- Job: hold a sealed glass ampoule up inside a vertical furnace, and turn with it at up to 10 rpm for a week.
- Datum: the floor of the steel tray's socket, in which the part stands. The socket is 103 mm across and 70 mm deep, lined with soft fibre paper 1.6 mm thick.
- The ampoule's 45° cone hangs point down in the part's top. At 520 mm it is 98 mm across.
- Inside: a removable insulating core, 93.4 mm across, up to 510 mm. From 400 mm up it is hollow, with six 18 mm vents at 430 mm and six more, set between them, at 460 mm.
- Outside: loose insulating rings of 105 mm bore from 70 to 420 mm, centred on the part by soft pads 3 mm thick.
- Above 420 mm, heat from the seed must be able to radiate outward through the part. Little heat may be conducted down to the tray.
- Load: 140 N downward.
- Hot air, at most 1,280 °C at the top.
- Quantity: 40 a year.

Dense mullite bears the week at 1,280 °C. Quartz glass does not, as the sums under "Creep" show. Mullite conducts about twice as much heat down to the tray, but 4 W/(m·K) x 0.000914 m² x 1,200 K / 0.45 m is still only about 10 W. It is opaque, so the seed's radiation leaves through twelve holes. The part is cut from fired tube. Its bore, outside and rim are ground, and its holes drilled, with diamond tools.

- **Diameters:** 100 mm outside squeezes the socket's paper by 0.1 mm a side, so the tube is centred yet still lifts out by hand. It leaves 2.5 mm for the 3 mm pads, which grip lightly. The 94 mm bore clears the core by 0.3 mm a side.
- **Wall:** the resulting 3 mm carries 140 / (π x (50² − 47²)) = 0.15 MPa, and between the six holes of a row 140 / (914 − 6 x 20 x 3) = 0.25 MPa. The 45° seat also pushes the rim outward, with 140 / (π x 96) = 0.46 N/mm, which makes a hoop tension of about 2.6 x 0.46 x √48.5 / 3^1.5 = 1.6 MPa there. The stress should be low because even mullite creeps a little at such heat.
- **Creep:** a clear tube of quartz glass would need no holes, but does not last the week at 1,280 °C. Quartz glass anneals at about 1,215 °C, and at 1,280 °C its viscosity is only about 10^11 Pa·s. Even 0.15 MPa then shortens a hot quartz wall by 0.15 x 10^6 / (3 x 10^11) = 5 x 10^-7 a second, or 4% a day, and the rim spreads about ten times as fast. Dense mullite creeps by the order of 10^-8 a second under 10 MPa at this heat. At the rim's 1.6 MPa that makes 1.6 x 10^-9 a second, or 0.1% in a week. The mullite's creep over many runs is to be tested.
- **Holes:** without them the opaque wall would shut the core's twelve vents. A 20 mm hole over each 18 mm vent leaves 1 mm all round. The lower row reaches down to 420 mm, where the insulating rings end. The tube is turned in its socket until the holes stand over the vents.
- **Rim:** ground at 45° from 94 to 98 mm diameter. The ampoule centres itself and rests on a band instead of a sharp edge. In cooling from 1,280 °C, the mullite rim shrinks 96 x 4.9 x 10^-6 x 1,260 = 0.6 mm more than an ampoule of quartz glass, whose cone must then rise 0.3 mm in it. Whether the hot glass sticks to the mullite is to be tested.
- **Length:** 520 mm, which puts the seat at the height asked for.

CAD program (build123d, mm):

```python
"""Support tube."""

from build123d import *

SUPPORT_L = 520
SUPPORT_R = (47, 50)
SUPPORT_SEAT = 2
SUPPORT_VENT_D = 20
SUPPORT_VENTS = ((430, 0), (460, 30))  # height of each row of six, and the angle of its first hole


def turned(profile, mode=Mode.ADD, arc=360):
    """A profile of (radius, z) revolved about z."""
    with BuildSketch(Plane.XZ) as section:
        Polygon(*profile, align=None)
    revolve(section.sketch, Axis.Z, arc, mode=mode)


def tube(outer, inner, z0, z1, mode=Mode.ADD):
    turned([(inner, z0), (outer, z0), (outer, z1), (inner, z1)], mode)


with BuildPart() as support:
    tube(SUPPORT_R[1], SUPPORT_R[0], 0, SUPPORT_L)
    chamfer(support.faces().sort_by(Axis.Z)[-1].inner_wires()[0].edges(), SUPPORT_SEAT)  # ground to the ampoule's cone
    for z, start in SUPPORT_VENTS:  # over the core's vents, as mullite is opaque
        with Locations((0, 0, z)), PolarLocations(SUPPORT_R[1], 6, start):
            Cylinder(SUPPORT_VENT_D / 2, SUPPORT_VENT_D, rotation=(0, 90, 0), mode=Mode.SUBTRACT)

result = support.part
```
